- Seals the removable floor of an electronics bay that lies just above a wet road; IP65 is wanted.
- Datum: middle of the bay, seen from below.
- Long sides: the bay is 144 mm wide. Each rail has a rebate beside it, 6 mm wide and 2 mm deep, so the rebates' outer walls are 156 mm apart.
- Ends: two bulkheads, 12 mm thick, with their middles at ±370 mm. Their lower faces are level with the rebates' seats.
- Floor: a flat plate that is screwed hard against the rails and closes the rebates to 2 mm. Its screws stand at x ±82 mm, outside the seal.
- The floor comes off for service and must bring the seal with it.
- −10 to +50 °C. 27 a year.

The floor seats metal to metal, so the seal's squeeze is set by the 2 mm rebate and not by the screws. Closed-cell EPDM foam, 3 mm thick, is pressed to 2 mm, by a third of its height. It keeps water out and stays soft outdoors. An adhesive back holds it on the floor plate when the bay is opened.

It is one closed ring with no joints at the corners, cut from sheet, which needs no mould for 27 a year. The strip is 6 mm wide all round.

Outside it measures 155 × 746 mm. That leaves 0.5 mm to each rebate wall, so the ring drops in without curling. The end strips run from 367 to 373 mm from the middle, centred under the 12 mm bulkheads, with 3 mm of bulkhead on either side for misplacement. Because the floor screws are outside the ring, their holes need no seal.

CAD program (CadQuery, mm):

```python
"""Floor gasket."""

import cadquery as cq

LANE_W = 224
LANE_RAIL = 40
BULKHEAD_YS = (-450, 290)
BULKHEAD_T = 12
GASKET_T = 3
GASKET_W = 6
BAY_W = LANE_W - 2 * LANE_RAIL
FLOOR_Y, FLOOR_L = sum(BULKHEAD_YS) / 2, BULKHEAD_YS[1] - BULKHEAD_YS[0] + BULKHEAD_T


def make_floor_gasket():
    """Self-adhesive closed-cell EPDM foam; it lies in the rails' rebates and under the bulkheads.

    The middle of the bay is at y = -80. z = 0 is the floor plate's upper face, and z points up into the bay.
    """
    length = FLOOR_L - BULKHEAD_T - GASKET_W
    plane = cq.Workplane("XY", origin=(0, FLOOR_Y, 0))
    opening = plane.rect(BAY_W - 1, length).extrude(GASKET_T).edges("|Z").fillet(2)
    return (
        plane.rect(BAY_W + 2 * GASKET_W - 1, length + 2 * GASKET_W)
        .extrude(GASKET_T)
        .edges("|Z")
        .fillet(2)
        .cut(opening)
    )


result = make_floor_gasket()
```
